Two plastic gears in a micro servo spin on one fixed pin. They occupy the 5.8 mm between a boss on the nylon deck, the height datum, and the underside of the nylon top cover. The deck offers up to 2 mm of depth for a seat, and the cover up to 1.1 mm. The cover is lowered over the pin last and is centred by it.

The heaviest load is 8 N sideways at a height of 4.3 mm. The gears' bores will be made to suit, 0.02 mm over the pin, but the smaller gear's teeth have a root circle of 1.08 mm and need at least 0.2 mm of wall. 200,000 pins are needed a year.

The smaller gear caps the diameter: 1.08 − 2 × 0.2 − 0.02 = 0.66 mm. I take 0.6 mm, which leaves 0.23 mm of wall.

Past the lead-ins of its seats the pin spans 6.0 mm. With the load 1.6 mm from the upper end, the moment is 8 × 4.4 × 1.6 / 6.0 = 9.4 N·mm, and the stress about 440 MPa. Mild steel would bend, so the pin is hardened shaft steel.

It is 8.5 mm long: 1.8 mm in the deck, 5.8 mm free and 0.9 mm in the cover. Even the whole 8 N on the cover's seat gives 8 / (0.6 × 0.75) = 18 MPa, against 45 for nylon.

Ground wire already has the diameter and the surface, so it is only cut to length. Tumbling rounds the ends by about 0.05 mm, and they then enter the gears and the cover without scraping.

The model, in CadQuery:

```python
"""Gear pin. It stands on z = 0, its lower end, which sits 1.8 mm below the top of the deck's boss."""

import cadquery as cq

PIN_D = 0.6
PIN_L = 8.5
PIN_CHAMFER = 0.05

result = (
    cq.Workplane("XY")
    .circle(PIN_D / 2)
    .extrude(PIN_L)
    .edges("%CIRCLE")
    .chamfer(PIN_CHAMFER)
)
```
